A robot mower has a touch screen on top, and this part holds it in the shell. Depths are from the screen's plane, lengths from its straight rear edge. The shell's recess is 247 mm long, 238 wide and bowed at the front; its walls slope in by 15°. It has a ledge 12 mm wide at depth 7.1 and a floor at 15, with holes for 2.9 mm screws from below at 34 and 200, 82 mm to each side.

The glass is 3 mm thick, 231 wide and reaches from 3.6 to 225; it must lie flush, bonded with 1.5 mm foam tape. Under it hangs a display of 114 x 184 x 5.5 mm, centred at 116. A sealed lead passes the floor at (36, 50), where the shell has a 30 mm hole for its plug, and the air inside has to breathe, through a 10 mm hole in the shell at (36, -50). On the middle line, rain drains from the recess through an 8 mm hole in its floor at 226.5 and a 6 mm hole in its ledge at 241. Full sun, rain, dropped parcels; 10,000 a year.

The shell's recess is longer than the glass, so the tray also has to fill the bow ahead of it. I mould frame, bow and pan in one piece of black ASA, which stands the sun unpainted.

The tray follows the recess with 0.4 mm of play and rests on its floor. A ledge at depth 4.8 carries tape and glass, so the glass ends 0.3 mm below the screen's plane, level with the tray's edge and just below the edge of the recess. The glass has 1 mm of room all round. In the sun the tray outgrows it by about 0.7 mm, which the tape takes in shear.

The pan's floor is 2.2 mm thick and leaves 4 mm under the display. Four posts take the screws from below and end 0.5 mm short of the glass. A 12 mm hole holds the lead's grommet, and a 3 mm hole under a membrane lets the air breathe.

The model, in FreeCAD:

```python
"""Screen tray. The black frame round the glass, with the crescent ahead of it, and the pan that hides the display."""

import math
import FreeCAD as App
import Part
from FreeCAD import Vector

FINE_DRAFT = 0.7
BIG, MID, SMALL, TINY = 4.2, 3.5, 2.9, 2.5
BOSS_D = {BIG: 8.6, MID: 7.2, SMALL: 6}
PILOT_D = {BIG: 3.3, MID: 2.8, SMALL: 2.3, TINY: 2}
SIDES = (-1, 1)
SCREEN_L, SCREEN_W, SCREEN_ARC, SCREEN_CORNER = 247, 238, 285, 20
RECESS_TAPER, LEDGE_DEPTH, LEDGE_W, RECESS_DEPTH = 15, 7.1, 12, 15
GLASS_L, GLASS_T, BEZEL, TRAY_GAP, TRAY_WALL = 226, 3, 2.6, 0.4, 2.2
TRAY_TOP = -0.3
TRAY_SCREWS = [(x, s * 82) for x in (34, 200) for s in SIDES]
TRAY_LEAD = (36, 50)
TRAY_VENT = (36, -50)
TRAY_VENT_HOLE = 3
TAPE_T = 1.5
LEAD_GROMMET = (12, 17, 2)


def tan(angle):
    return math.tan(math.radians(angle))


def rod(d, z0, z1):
    return Part.makeCylinder(d / 2, abs(z1 - z0), Vector(0, 0, min(z0, z1)))


def post(d, tip, root, draft=FINE_DRAFT):
    """A boss of diameter d at its tip, which thickens toward its root."""
    height = abs(root - tip)
    return Part.makeCone(d / 2 + height * tan(draft), d / 2, height, Vector(0, 0, root), Vector(0, 0, tip - root))


def pilot(size, mouth, depth):
    """The cored hole for a thread-forming screw, with its lead-in; depth is negative downward."""
    r, way = PILOT_D[size] / 2, math.copysign(1, depth)
    axis = Vector(0, 0, way)
    lead_in = Part.makeCone(r + 0.4, r, 0.5, Vector(0, 0, mouth), axis)
    core = Part.makeCone(r, r - abs(depth) * tan(FINE_DRAFT), abs(depth) - 0.5, Vector(0, 0, mouth + 0.5 * way), axis)
    return lead_in.fuse(core)


def spread(shape, points):
    return [shape.translated(Vector(x, y, 0)) for x, y in points]


def side_profile(points, half_width):
    corners = [Vector(x, -half_width, z) for x, z in points]
    face = Part.Face(Part.makePolygon(corners + corners[:1]))
    return face.extrude(Vector(0, 2 * half_width, 0))


def screen_outline(depth, inset, length=None):
    half, arc = SCREEN_W / 2 - inset, SCREEN_ARC - inset
    r = max(SCREEN_CORNER - inset, 3)
    middle = SCREEN_L - SCREEN_ARC
    back, side = inset + r, half - r
    front = middle + math.sqrt((arc - r)**2 - side**2)
    # the angle at which the front arc runs into its corners
    end = math.asin(side / (arc - r))
    quarter = math.pi / 2

    def line(x0, y0, x1, y1):
        return Part.LineSegment(Vector(x0, y0, -depth), Vector(x1, y1, -depth)).toShape()

    def bow(x, y, radius, a0, a1):
        points = [Vector(x + radius * math.cos(a), y + radius * math.sin(a), -depth) for a in (a0, (a0 + a1) / 2, a1)]
        return Part.Arc(*points).toShape()

    edges = [
        line(front, half, back, half),
        bow(back, side, r, quarter, 2 * quarter),
        line(inset, side, inset, -side),
        bow(back, -side, r, 2 * quarter, 3 * quarter),
        line(back, -half, front, -half),
        bow(front, -side, r, -quarter, -end),
    ]
    if length:
        stop = math.acos((length - middle) / arc)
        y = arc * math.sin(stop)
        edges += [bow(middle, 0, arc, -end, -stop), line(length, -y, length, y), bow(middle, 0, arc, stop, end)]
    else:
        edges.append(bow(middle, 0, arc, -end, end))
    edges.append(bow(front, side, r, end, quarter))
    return Part.Wire(edges)


def screen_block(top, bottom, inset, taper=RECESS_TAPER):
    return Part.makeLoft([screen_outline(depth, inset + depth * tan(taper)) for depth in (top, bottom)], True, True)


GLASS_SEAT = GLASS_T - TRAY_TOP
TRAY_FLOOR = RECESS_DEPTH - TRAY_WALL

tray = screen_block(-TRAY_TOP, LEDGE_DEPTH - 0.1, TRAY_GAP).fuse(screen_block(1, RECESS_DEPTH, LEDGE_W + TRAY_GAP)).removeSplitter()

seat_depth = GLASS_SEAT + TAPE_T
flare = seat_depth * tan(1)
room = Part.makeLoft([screen_outline(seat_depth, BEZEL, GLASS_L), screen_outline(0, BEZEL - flare, GLASS_L + flare)], True, True)
pan = screen_block(1, TRAY_FLOOR, LEDGE_W + TRAY_GAP + TRAY_WALL).common(side_profile([(0, 0), (GLASS_L - 7, 0), (GLASS_L - 8, -RECESS_DEPTH), (0, -RECESS_DEPTH)], SCREEN_W))
room = room.fuse(pan).removeSplitter()
for boss in spread(post(BOSS_D[SMALL], -GLASS_SEAT - 0.5, -RECESS_DEPTH), TRAY_SCREWS):
    room = room.cut(boss)
tray = tray.cut(room)

tray = tray.cut(screen_block(TRAY_WALL - TRAY_TOP, RECESS_DEPTH + 1, TRAY_GAP + 3.2, -1).common(side_profile([(GLASS_L + TRAY_WALL, 0), (SCREEN_L, 0), (SCREEN_L, -20), (GLASS_L + TRAY_WALL - 0.4, -20)], SCREEN_W)))
tray = tray.cut(screen_block(LEDGE_DEPTH - 0.1, RECESS_DEPTH + 1, 0).common(side_profile([(GLASS_L - 7 + TRAY_WALL, 0), (SCREEN_L, 0), (SCREEN_L, -20), (GLASS_L - 8.4 + TRAY_WALL, -20)], SCREEN_W)))
for hole in spread(pilot(SMALL, -RECESS_DEPTH, 9), TRAY_SCREWS):
    tray = tray.cut(hole)
for (x, y), d in ((TRAY_LEAD, LEAD_GROMMET[0]), (TRAY_VENT, TRAY_VENT_HOLE)):
    tray = tray.cut(rod(d, -RECESS_DEPTH, -TRAY_FLOOR).translated(Vector(x, y, 0)))

result = tray.removeSplitter()
Part.show(result)
```
